A farm drone of 64 kg lands on two skids, one each side, and each must take 940 N when it lands at three times its weight. Take the middle of the ground run's axis as datum, 25 mm above ground. Two legs rise to the frame's underside, 435 mm up, 76.7 mm inboard and 273 mm fore and aft. They lean 14 degrees along the diagonals. There they enter sockets of 25.2 mm bore, whose floors lie 6 mm down the leg, and an M4 screw crosses each leg 26 mm down, level and square to the leg's diagonal. Rubber feet, 36 mm long, grip the ground run at 202 mm ahead and 248 mm behind. Crossbars of 16 mm tube meet the legs 222 mm up, and one leg passes a radar lead with a 7.5 mm plug into its bar. Build 800 a year for wet fields.

One bent tube makes both legs and the ground run, with no joint near the ground. The sockets and feet suit 25 mm tube, and I give it a 2 mm wall. A landing puts 470 N on each foot. The front foot is about 136 mm from the far side of its bend. Without help from the tube between the feet, the bend sees 470 × 136 / 770 mm³ = 83 MPa, well inside 6061-T6.

The bends have a 60 mm radius, only 2.4 diameters. Tube already in T6 could crack there, so it is bent in the softer T4 temper and then aged to T6. The ground run stays straight past both feet.

Holes are drilled afterwards: 4.5 mm through each leg for the socket screw, 8 mm in one wall at each crossbar for the lead, and 5 mm in the underside of the ground run as a drain. A skid turned end for end fits the other side. One lead hole in each skid would do, but with one in both legs no skid can be drilled at the wrong end. Anodising protects it.

In wet fields water gets in round the screws and through the lead holes. Without a drain the ground run can hold about 0.2 litres of it, which corrodes the bore or freezes, so the drain hole sits at the lowest level, midway between the bends. The frame bears down 273 mm from there and the feet push up about 225 mm from it, so a landing puts about 470 × 48 / 770 mm³ = 29 MPa on the tube, and some 90 MPa on the hole's edge, well inside 6061-T6.

The model, in FreeCAD:

```python
"""Skid."""

import math
import FreeCAD as App
import Part
from FreeCAD import Vector


def sin(a): return math.sin(math.radians(a))


def cos(a): return math.cos(math.radians(a))


def tan(a): return math.tan(math.radians(a))


ARM_Z = 490
SIDES = (1, -1)
BEAM_X = 165
BEAM_H = 60
BEAM_BOTTOM = ARM_Z - BEAM_H / 2
CROSS_Y = {1: 296, -1: -250}  # front and rear crossbeam
LEG_D, LEG_WALL, LEG_BEND_R, LEG_LEAN, SKID_Z = 25, 2, 60, 14, 25  # the legs lean out along the diagonals; the tube is bent in T4, then aged to T6
LEG_SPLAY = (BEAM_BOTTOM - SKID_Z) * tan(LEG_LEAN) * cos(45)
SKID_X, SKID_Y = BEAM_X + LEG_SPLAY, (CROSS_Y[1] + CROSS_Y[-1]) / 2
SOCKET_FLOOR = 6
LEG_SCREW = 26
LEAD_WAY_D = 8  # passes a signal lead with its plug; the radar's runs down inside a leg
DRAIN_D = 5  # lets water out of the ground run
BAR_Z = 247
BAR_ALONG_LEG = (BEAM_BOTTOM - BAR_Z) / cos(LEG_LEAN)
BAR_SLANT = math.degrees(math.asin(sin(LEG_LEAN) * cos(45)))
CLEAR = {3: 3.4, 4: 4.5, 5: 5.5, 6: 6.6, 8: 9}


def point(place, *p):
    return place.multVec(Vector(*p))


def way(place, *v):
    return place.Rotation.multVec(Vector(*v))


def socket_place(sx, sy):
    return App.Placement(Vector(sx * BEAM_X, CROSS_Y[sy], BEAM_BOTTOM),
                         App.Rotation(Vector(0, 0, 1), math.degrees(math.atan2(sy, sx))))


def leg_place(sx, sy):
    """At the top of a leg, with z up along it."""
    return socket_place(sx, sy) * App.Placement(Vector(0, 0, 0), App.Rotation(Vector(0, 1, 0), -LEG_LEAN))


def skid_place(sx):
    return App.Placement(Vector(sx * SKID_X, SKID_Y, SKID_Z), App.Rotation(Vector(0, 0, 1), 90 - 90 * sx))


def tee_place(sx, sy):
    """Where the crossbar meets a leg: y up the leg, x toward the bar."""
    up = way(leg_place(sx, sy), 0, 0, 1)
    normal = Vector(-sx, 0, 0).cross(up).normalize()
    return App.Placement(point(leg_place(sx, sy), 0, 0, -BAR_ALONG_LEG),
                         App.Rotation(up.cross(normal), up, normal, "ZXY"))


def hole(at, along, d, depth):
    """The room of a drilled hole, from 1 mm above its mouth."""
    return Part.makeCylinder(d / 2, depth + 1, at - along, along)


def skid_path():
    """Leg top, two corners, leg top."""
    own = skid_place(1).inverse()
    tops = [point(own * leg_place(1, end), 0, 0, -SOCKET_FLOOR) for end in SIDES]
    return [tops[0], *(Vector(0, CROSS_Y[end] - SKID_Y + end * LEG_SPLAY, 0) for end in SIDES), tops[1]]


def bent(points, radius):
    """A wire through these points, with rounded corners."""
    edges, start = [], points[0]
    for before, corner, after in zip(points, points[1:], points[2:]):
        u, v = (before - corner).normalize(), (after - corner).normalize()
        half = u.getAngle(v) / 2
        setback = radius / math.tan(half)
        first, last = corner + u * setback, corner + v * setback
        middle = corner + (u + v).normalize() * (radius / math.sin(half) - radius)
        edges += [Part.makeLine(start, first), Part.Arc(first, middle, last).toShape()]
        start = last
    return Part.Wire(edges + [Part.makeLine(start, points[-1])])


def skid_holes():
    holes = []
    for end in SIDES:
        leg, tee = (skid_place(1).inverse() * place(1, end) for place in (leg_place, tee_place))
        holes += [hole(point(leg, 0, LEG_D / 2, -LEG_SCREW), way(leg, 0, -1, 0), CLEAR[4], LEG_D + 1),
                  hole(point(tee, LEG_D / 2, LEG_D / 2 * tan(BAR_SLANT), 0), way(tee, -1, 0, 0), LEAD_WAY_D, 4)]
    return holes + [hole(Vector(0, 0, -LEG_D / 2), Vector(0, 0, 1), DRAIN_D, 4)]  # midway, so that the skid still fits either side


corners = skid_path()
path = bent(corners, LEG_BEND_R)
outer, inner = (
    path.makePipeShell([Part.Wire(Part.Circle(corners[0], corners[1] - corners[0], r).toShape())], True, False)
    for r in (LEG_D / 2, LEG_D / 2 - LEG_WALL)
)
skid = outer.cut(inner)
for room in skid_holes():
    skid = skid.cut(room)

result = skid
Part.show(result)
```
